Eccentrics drive a wire cutter's two slides, which run in a channel beside them. This housing covers the eccentrics and closes the channel. From the eccentrics' axis, in mm: x right, y up, z forward from the base.

- Channel block: face at x −17, y −49 to 42 and a 3 mm cap above, with M4 threads at y 38.7 and −41, z 6.5. A 60 HRC slide rubs on the housing there, oiled, 60,000 strokes a shift.
- Base: 4.5 holes at x 18.5, y ±29.
- Moving parts reach x 20, y ±28 (±31 beside the channel, where 3 mm fillets run out into the slide's face) and z 30.5.
- Shaft bearing: 10 × 22 × 6, from z 32.5, free endwise; 3,190 N × 9.1 / 39 = 744 N. Before it turns a 23 flange, 1 thick.
- The slide's face carries a frame 18 wide up to y −41.75, and screw heads 14 wide up to y −34.9, centred at z 25.
- 500 a year.

One face of this housing is a slideway, so the material must harden locally. I mill the box from C45, induction-harden the channel face to 52 HRC and grind it flat.

The room inside is 58 mm high and ends at x 20.5 and z 31, half a millimetre beyond the moving parts. The outer wall can then be 2.5 mm. Corners of 11 mm radius leave metal for two M4 threads from the base. Chamfers of 2 mm at the room's mouth clear the wider parts beside the channel.

The front wall is 10 mm thick and houses the bearing. Its seat is 22.01 mm across, so the outer ring slides, and 0.3 mm deeper than the bearing, so the shaft can float. A 26 mm recess clears the flange.

A strip 4 mm thick runs up and down from the box to cover the whole channel, held by two countersunk M4 screws. Its lower end is notched 20 mm wide to y −40 and 15.5 mm wide to y −34, for the frame and the screw heads.

CAD program (FreeCAD, mm):

```python
"""Drive box. Its hardened side closes the way; it houses the eccentrics, whose front bearing floats in it.

z counts from the base's back, so the box begins on the base's front face at z = 10.
"""

import FreeCAD as App
import Part
from FreeCAD import Vector

WIRE_Y, WIRE_Z = -35, 113  # the wire's line in the machine, y rearward and z up; CUTTER_Z is the eccentrics' height there
CUTTER_Z = 177
CUTTER_WIRE = WIRE_Z - CUTTER_Z
WAY_RIGHT = -17
BOX_LEFT = -13
BOX_RIGHT = 23
BLOCK_BOTTOM, BLOCK_TOP, CAP_T, BOX_H = -49, 42, 3, 67
CUTTER_BASE_T = 10
BOX_FRONT = 51
BOX_ROOM, BOX_ROOM_FRONT, BOX_WALL, BOX_MOUTH = 58, 41, 2.5, 2
BOX_FIXINGS = [(18.5, 29), (18.5, -29)]
BOX_TAP = 10
EAR_SCREWS, EAR_SCREW_Z = (38.7, -41), 16.5
ECCENTRIC_W = 8
FRONT_ROLLER = 32.5
THRUST_T = 1
BOX_BEARING_Z, END_FLOAT, THRUST_ROOM = FRONT_ROLLER + ECCENTRIC_W + 2 * THRUST_T, 0.3, 26
FRAME_W = 18
FRAME_ENDS = (-20, 22)
BOX_NOTCHES = [(FRAME_ENDS[1] + 2, FRAME_W + 2), (30, 15.5)]  # their tops, from the wire, and widths
CLEAR = {3: 3.4, 4: 4.5, 5: 5.5, 6: 6.6}
BEARING = {608: (8, 22, 7), 624: (4, 13, 5), 6900: (10, 22, 6), 6902: (15, 28, 7), 6903: (17, 30, 7)}  # ISO 15
RING_PRESS = 0.012
RING_SLIP = 0.01
LEAD_IN = 0.4


def prism(points, z0, z1):
    """Upright prism on a closed outline, between two levels."""
    corners = [Vector(x, y, z0) for x, y in points]
    return Part.Face(Part.makePolygon(corners + corners[:1])).extrude(Vector(0, 0, z1 - z0))


def upright_edges(shape, x):
    """Edges along z that lie at x or beyond."""
    return [e for e in shape.Edges if e.BoundBox.XMin > x - 0.01 and e.BoundBox.ZLength > 1]


def bore(points, d, z0, z1):
    """Holes along z between two levels."""
    return [Part.makeCylinder(d / 2, abs(z1 - z0), Vector(x, y, min(z0, z1))) for x, y in points]


def drill(points, way, d, depth):
    """Holes that enter at points and run along way."""
    return [Part.makeCylinder(d / 2, depth, Vector(*p), Vector(*way)) for p in points]


def lead_in(points, d, z, way):
    """Chamfers the mouths, at level z, of bores that run up (way 1) or down."""
    return [Part.makeCone(d / 2 + LEAD_IN, d / 2 - LEAD_IN, 2 * LEAD_IN, Vector(x, y, z), Vector(0, 0, way))
            for x, y in points]


def fitted(points, d, mouth, end):
    """Seats along z, with a lead-in at the mouth."""
    return bore(points, d, mouth, end) + lead_in(points, d, mouth, 1 if end > mouth else -1)


def housing(number, slip=False):
    """Bore and depth of a bearing's seat: M7, or H7 in a piece that is drawn off by hand."""
    return BEARING[number][1] + (RING_SLIP if slip else -RING_PRESS), BEARING[number][2]


def countersink(points, way, d, depth):
    """Clearance holes for ISO 10642 screws of size d."""
    heads = [Part.makeCone(1.12 * d, d / 2, 0.62 * d, Vector(*p), Vector(*way)) for p in points]
    return drill(points, way, CLEAR[d], depth) + heads


floor = BOX_BEARING_Z + BEARING[6900][2] + END_FLOAT

box = prism([
    (WAY_RIGHT, BLOCK_BOTTOM),
    (BOX_LEFT, BLOCK_BOTTOM),
    (BOX_LEFT, -BOX_H / 2),
    (BOX_RIGHT, -BOX_H / 2),
    (BOX_RIGHT, BOX_H / 2),
    (BOX_LEFT, BOX_H / 2),
    (BOX_LEFT, BLOCK_TOP + CAP_T),
    (WAY_RIGHT, BLOCK_TOP + CAP_T),
], CUTTER_BASE_T, BOX_FRONT)
box = box.makeFillet(1.5, upright_edges(box, BOX_RIGHT))

room_right = BOX_RIGHT - BOX_WALL
room = prism([
    (WAY_RIGHT, -BOX_ROOM / 2 - BOX_MOUTH),  # chamfers clear the wider parts beside the channel
    (WAY_RIGHT + BOX_MOUTH, -BOX_ROOM / 2),
    (room_right, -BOX_ROOM / 2),
    (room_right, BOX_ROOM / 2),
    (WAY_RIGHT + BOX_MOUTH, BOX_ROOM / 2),
    (WAY_RIGHT, BOX_ROOM / 2 + BOX_MOUTH),
], CUTTER_BASE_T, BOX_ROOM_FRONT)
room = room.makeFillet(11, upright_edges(room, room_right))

cuts = [room]
cuts += bore([(0, 0)], THRUST_ROOM, BOX_ROOM_FRONT, BOX_BEARING_Z)
cuts += fitted([(0, 0)], housing(6900, slip=True)[0], BOX_BEARING_Z, floor)
cuts += bore([(0, 0)], 17, BOX_ROOM_FRONT, floor + 0.5)
cuts += bore(BOX_FIXINGS, 4, CUTTER_BASE_T, CUTTER_BASE_T + BOX_TAP)
cuts += countersink([(BOX_LEFT, y, EAR_SCREW_Z) for y in EAR_SCREWS], (-1, 0, 0), 4, BOX_LEFT - WAY_RIGHT)
for top, width in BOX_NOTCHES:  # the centring frame and the heads of the upper blade's screws pass here
    notch = Part.makeBox(BOX_LEFT - WAY_RIGHT, 2 * top, width,
                         Vector(WAY_RIGHT, CUTTER_WIRE - top, -WIRE_Y - width / 2))
    cuts.append(notch.makeFillet(2.5, [e for e in notch.Edges if e.BoundBox.XLength > 1]))

for tool in cuts:
    box = box.cut(tool)

result = box.removeSplitter()
Part.show(result)
```
